- Job: rock the roller head of a wire saw by ±7°, and hold it against the pull of the wires. One a saw, 30 a year.
- Wheel: bronze, module 4, 210 teeth, 30 mm wide, pressure angle 20°, for a right-hand single-start worm. The axes are square to each other and 460 mm apart.
- Heights are measured along the upright worm axis from the wheel's axis.
- Upper bearing, 30 x 62 x 23.8, at +142 to +165.8; it takes the thrust. A nut M30 x 1.5, 12 mm wide, follows. A clamp coupling with a 22 mm bore starts at +182 and grips over 31 mm.
- Lower bearing, the same size, at -141 to -164.8; its outer ring floats.
- Peak load: 2250 N m at the wheel / 0.42 m = 5.4 kN along the worm. Speed up to 2000 rpm.
- Oil mist, dry room.

The centre distance leaves 920 - 840 = 80 mm for the worm's pitch diameter. With one start of module 4 the lead angle is atan(4/80) = 2.9°, so the wheel can hardly drive the worm back.

The thread slides under load on every stroke, so I choose 16MnCr5 and case-harden the thread. The worm is turned and chased in one piece with its shaft, then hardened, and ground on the thread's flanks and the bearing seats, as hardening warps it and a rough flank would wear the bronze. The thread is 88 mm across and 80 mm long.

The shaft beside it is 38 mm, which also gives the 30 mm bearings their shoulders. At peak load, thrust and tooth pressure together put about 1.7 kN sideways on one bearing. Over 114 mm that bends the shaft with 190 N m, or 35 MPa. Radii of 3 mm ease the step at the thread.

Only the upper end has a nut thread, as the lower bearing takes no thrust. Undercuts at both shoulders let the grinding wheel run out.

The part in build123d (millimetres):

```python
"""Worm. z = 0 is level with the wheel's axis, and +z points down in the machine: the upper bearing, nut and coupling sit at the -z end."""

import math
from collections import namedtuple
from build123d import *

K5 = 0.01
Ring = namedtuple("Ring", "bore outside")
WORM_RING = Ring(30, 62)
WORM_MODULE = 4
WORM_D = 80
WORM_LEAD = math.pi * WORM_MODULE
WORM_SPAN = 140
WORM_TAIL = 213
WORM_HALF = 40
WORM_BEARING_Z, WORM_FLOAT, WORM_THREAD_END = (2, 25.8), 1, 39  # outward from WORM_SPAN at each end: the upper bearing is clamped and takes the thrust, the lower floats
Servo = namedtuple("Servo", "square bolts screw spigot spigot_h flange shaft reach key body encoder socket elbow")
ARM_SERVO = Servo(130, 145, 8, 110, 6, 12, 22, 55, 8, 174, 90, "M23 6", 30)
ROCK_SERVO = ARM_SERVO._replace(key=0, body=156, elbow=0)
HERE, ADD, CUT = Location(), Mode.ADD, Mode.SUBTRACT


def corners(us, vs):
    return [(us[0], vs[0]), (us[1], vs[0]), (us[1], vs[1]), (us[0], vs[1])]


def revolved(profile):
    """Revolves corners given as (diameter, z) about the z axis."""
    profile = [p for p, before in zip(profile, [None, *profile]) if p != before]
    return Solid.revolve(Face(Wire.make_polygon([(d / 2, 0, z) for d, z in profile])), 360, Axis.Z)


def turned(profile, place=HERE, mode=ADD):
    add(place * revolved(profile), mode=mode)


def stepped(start, steps):
    """Corners of steps (diameter, up to z) and tapers (diameter, diameter, up to z)."""
    profile = []
    for *ds, end in steps:
        profile += [(ds[0], start), (ds[-1], end)]
        start = end
    return profile


def broken(profile, by):
    """Chamfers the edge of each shoulder of a shaft, or, with a negative size, of a bore."""
    found = profile[:1]
    for (before, _), (d, z), (after, _) in zip(profile, profile[1:], profile[2:]):
        if after == d and (d - 2 * by - before) * by > 0:
            found += [(d - 2 * by, z), (d, z + abs(by))]
        elif before == d and (d - 2 * by - after) * by > 0:
            found += [(d, z - abs(by)), (d - 2 * by, z)]
        else:
            found.append((d, z))
    return found + profile[-1:]


def shaft(start, *steps, place=HERE, lead=0.5, edge=0):
    """A stepped round along z with a lead-in chamfer at both ends; edge chamfers the shoulders."""
    (d0, z0), *between, (d1, z1) = broken(stepped(start, steps), edge)
    first = [(d0 - 2 * lead, z0), (d0, z0 + lead)] if len(steps[0]) == 2 else [(d0, z0)]
    last = [(d1, z1 - lead), (d1 - 2 * lead, z1)] if len(steps[-1]) == 2 else [(d1, z1)]
    turned([(0, z0), *first, *between, *last, (0, z1)], place)


def groove(ds, zs, place=HERE):
    """A recess between two diameters: for a seal, or for a threading tool or grinding wheel to run out in."""
    turned(corners(ds, zs), place, CUT)


tip, root, flank = WORM_D / 2 + WORM_MODULE, WORM_D / 2 - 1.25 * WORM_MODULE, math.tan(math.radians(20))
gap = [(r, 0, hand * (WORM_LEAD / 4 + (r - WORM_D / 2) * flank)) for r, hand in ((root, -1), (tip + 1, -1), (tip + 1, 1), (root, 1))]
flute = Solid.sweep(Face(Wire.make_polygon(gap)), Edge.make_helix(WORM_LEAD, WORM_LEAD, WORM_D / 2), is_frenet=True)
seat, (shoulder, reach), nut = WORM_RING.bore + K5, (WORM_SPAN + z for z in WORM_BEARING_Z), -WORM_SPAN - WORM_BEARING_Z[1]
with BuildPart() as worm:
    shaft(-WORM_TAIL, (ROCK_SERVO.shaft, -WORM_SPAN - WORM_THREAD_END), (WORM_RING.bore, nut), (seat, -shoulder),
          (38, -WORM_HALF), (2 * tip, WORM_HALF), (38, shoulder - WORM_FLOAT), (seat, reach - WORM_FLOAT), place=Rot(0, 0, 37), lead=1, edge=1)
    fillet(worm.edges().filter_by(GeomType.CIRCLE).filter_by(lambda edge: edge.radius < 20 and abs(edge.arc_center.Z) < WORM_HALF + 1), 3)
    for turn in range(-4, 4):
        add(Pos(0, 0, (turn - 0.25) * WORM_LEAD) * flute, mode=CUT)
    for z in (-shoulder - 2, shoulder - WORM_FLOAT):
        groove((seat - 0.6, seat + 1), (z, z + 2))
    groove((27.7, seat + 1), (nut - 1, nut + 2))

result = worm.part
```
